A humanoid robot's neck needs a smooth skin in two equal halves, front and back, that turns with it; 40 robots a year take 80 halves. Measured from the upright yaw axis, with x forward and z = 0 under the neck bracket, the front half fixes to one M3 thread that faces forward at x = 20, y = 0, z = 3, and the bracket has the same thread facing back. The mechanism inside reaches 24 mm fore and aft at full nod and 27 mm to each side, while collar and head leave a radius of 44 mm between the torso's top plate at z = -36 and the head's parts at z = 60; the collar's rim climbs from z = -40 in front to 28 at the back, and cables cross the plate up to z = -32. The skin must hide the mechanism down to the plate, and it carries nothing but knocks indoors.

The threads are symmetrical, so one piece serves front and back, turned half round. At 80 a year a mould doesn't pay, so it's printed in resin and painted black.

The shell is 2.4 mm thick and runs from z = -30 to 52, which stays clear of the cables and the head. The collar hides its foot at the sides and back only: in front the foot stands 10 mm above the rim, and alone it would leave a 6 mm slit over the plate that shows the yaw servo. So each half gets a strip of soft black felt, 2 mm thick and 16 mm wide. Its upper 10 mm are glued inside the foot after painting, and the rest hangs 6 mm down to the plate's level. The felt is slit every 3 mm up to the foot, so that it parts round the cables as the neck turns. The shell reaches 42 mm forward at the foot, inside the 44 mm radius, and tapers slightly upwards. It stops 0.25 mm short of the middle, so the two halves leave a 0.5 mm seam.

One hollow post, 10 mm across, reaches in to the bracket. The screw enters from outside and bears on a 3 mm floor, so the neck can be opened without removing the head. The back half comes off only after the torso's back shell, which stands up behind its screw.

One post carries the knocks, but alone it would let the half turn about its screw, and 3° would bring a lower corner 2 mm down onto the cables. So a tongue on top of the post, 20 mm wide and 3 mm thick, runs in from the wall and reaches 3 mm over the bracket's top face at z = 6 with 0.1 mm of play. The screw has another 0.2 mm in its hole, so the half can turn 0.3 mm in 10, or 1.7°, and its corner stays about 1 mm above the cables.

Four upright grooves and one line across at z = 36 are decoration. They're 0.8 mm deep and leave 1.6 mm of wall.

The model, in CadQuery, without the felt:

```python
"""Neck cover."""

import math
import cadquery as cq

CLEARANCE = {2: 2.4, 2.5: 2.9, 3: 3.4, 4: 4.5, 5: 5.5, 6: 6.6}  # ISO 273 medium
COUNTERBORE = {2: 4.4, 2.5: 5.2, 3: 6.5, 4: 8, 5: 10, 6: 12}
FAR = 400
SERVO_D = 40
WALL = 2.4
SEAM = 0.25
POST_D, POST_FLOOR = 10, 3
NECK_ROWS = ((-36, -42, 42, 40, 2.1, 2.1, 0), (0, -42, 42, 37, 2.2, 2.2, 0), (30, -41, 41, 35, 2.3, 2.3, 0), (62, -39, 39, 34, 2.4, 2.4, 0))


def section(z, back, front, half, full_front, full_back, mid):
    """The outline across a link: two superellipses that meet on the widest line."""
    edges, fine_steps, spans = [], 200, 10
    for reach, power in ((front - mid, full_front), (back - mid, full_back)):
        turns = [k * math.pi / fine_steps for k in range(fine_steps + 1)]
        fine = [(mid + reach * round(math.sin(t), 12) ** (2 / power), half * math.copysign(abs(math.cos(t)) ** (2 / power), math.cos(t))) for t in turns]
        run = [0]
        for a, b in zip(fine, fine[1:]):
            run.append(run[-1] + math.dist(a, b))
        between = []
        for k in range(1, spans):
            s = run[-1] * k / spans
            i = sum(r <= s for r in run) - 1
            between.append([p + (q - p) * (s - run[i]) / (run[i + 1] - run[i]) for p, q in zip(fine[i], fine[i + 1])])
        ways = [cq.Vector(way * math.copysign(run[-1] / spans, reach), 0, 0) for way in (1, -1)]
        points = [cq.Vector(*p, z) for p in (fine[0], *between, fine[-1])]
        edges.append(cq.Edge.makeSpline(points, tangents=ways, parameters=list(range(spans + 1)), scale=False))
    return cq.Wire.assembleEdges(edges)


def even(rows):
    """Rows at even steps, on curves that pass through the given ones and never overshoot them."""
    steps = [math.hypot(b[0] - a[0], max(abs(v - u) for u, v in zip(a[1:4], b[1:4]))) for a, b in zip(rows, rows[1:])]
    rates = [[(v - u) / h for u, v in zip(a, b)] for a, b, h in zip(rows, rows[1:], steps)]
    slopes = [rates[0], *([2 * p * q / (p + q) if p * q > 0 else 0 for p, q in zip(a, b)] for a, b in zip(rates, rates[1:])), rates[-1]]
    out, count = [], round(2.2 * len(rows))
    for i in range(count):
        s, k = i * sum(steps) / (count - 1), 0
        while k < len(steps) - 1 and s > steps[k]:
            s, k = s - steps[k], k + 1
        t, h = s / steps[k], steps[k]
        out.append([(1 + 2 * t) * (1 - t) ** 2 * a + t * (1 - t) ** 2 * h * p + t * t * (3 - 2 * t) * b + t * t * (t - 1) * h * q
                    for a, b, p, q in zip(rows[k], rows[k + 1], slopes[k], slopes[k + 1])])
    return out


def sunk_rows(rows, depth):
    """The rows of the surface that lies depth under the skin (above it, if negative)."""
    rows, out = even(rows), []
    for k, row in enumerate(rows):
        a, b = rows[max(k - 1, 0)], rows[min(k + 1, len(rows) - 1)]
        flares = [way * (b[i] - a[i]) / (b[0] - a[0]) for i, way in ((1, -1), (2, 1), (3, 1))]
        least = min(flares, key=abs) if min(flares) * max(flares) > 0 else 0
        rise = depth * ({0: 1, len(rows) - 1: -1}.get(k) or least / math.hypot(1, least))
        back, front, side = (depth * math.hypot(1, flare) - flare * rise for flare in flares)
        out.append((row[0] + rise, row[1] + back, row[2] - front, row[3] - side, *row[4:]))
    return [out[0], *(row for row in out[1:-1] if out[0][0] + 0.3 < row[0] < out[-1][0] - 0.3), out[-1]]


def body(rows, depth=0.0):
    """A smooth solid through the rows."""
    return cq.Workplane(obj=cq.Solid.makeLoft([section(*row) for row in sunk_rows(rows, depth)]))


def groove(rows, z, depth=0.8, width=1.2):
    """A panel line round the link."""
    rows = sunk_rows(rows, depth)
    a, b = next((a, b) for a, b in zip(rows, rows[1:]) if a[0] <= z < b[0])
    root = section(*(u + (v - u) * (z - a[0]) / (b[0] - a[0]) for u, v in zip(a, b)))
    rim = cq.Wire.makeCircle(FAR, cq.Vector(0, 0, z), cq.Vector(0, 0, 1))
    return cq.Workplane(obj=cq.Solid.extrudeLinear(rim, [root], cq.Vector(0, 0, width)))


shell = body(NECK_ROWS).cut(body(NECK_ROWS, WALL))

# a slit felt, glued inside the foot, hangs down to the plate
half = cq.Workplane("XY", origin=(SEAM, 0, -30)).box(60 - SEAM, 2 * FAR, 82, centered=(False, True, False))
shell = shell.intersect(half)

# tongue over the bracket: keeps the half from turning
mid_wall = body(NECK_ROWS, WALL / 2)
tongue = cq.Workplane("XY", origin=(SERVO_D / 2 - 3, 0, 6.1)).box(FAR, 20, 3, centered=(False, True, False))
shell = shell.union(mid_wall.intersect(tongue))

# hollow pillar: the screw goes in from outside and bears on its floor
seat = cq.Workplane("YZ", origin=(SERVO_D / 2, 0, 3))
pillar = seat.circle(POST_D / 2).extrude(FAR)
shell = (
    shell.union(mid_wall.intersect(pillar))
    .cut(seat.circle(CLEARANCE[3] / 2).extrude(POST_FLOOR))
    .cut(seat.workplane(offset=POST_FLOOR).circle(COUNTERBORE[3] / 2).extrude(FAR))
)

shell = shell.cut(groove(NECK_ROWS, 36))
groove_root = body(NECK_ROWS, 0.8)
for angle in (-62, -28, 28, 62):
    line = (
        cq.Workplane("XY", origin=(0, 0, 0.5))
        .box(FAR, 3, 32, centered=(False, True, False))
        .rotate((0, 0, 0), (0, 0, 1), angle)
        .cut(groove_root)
    )
    shell = shell.cut(line)

result = shell
```
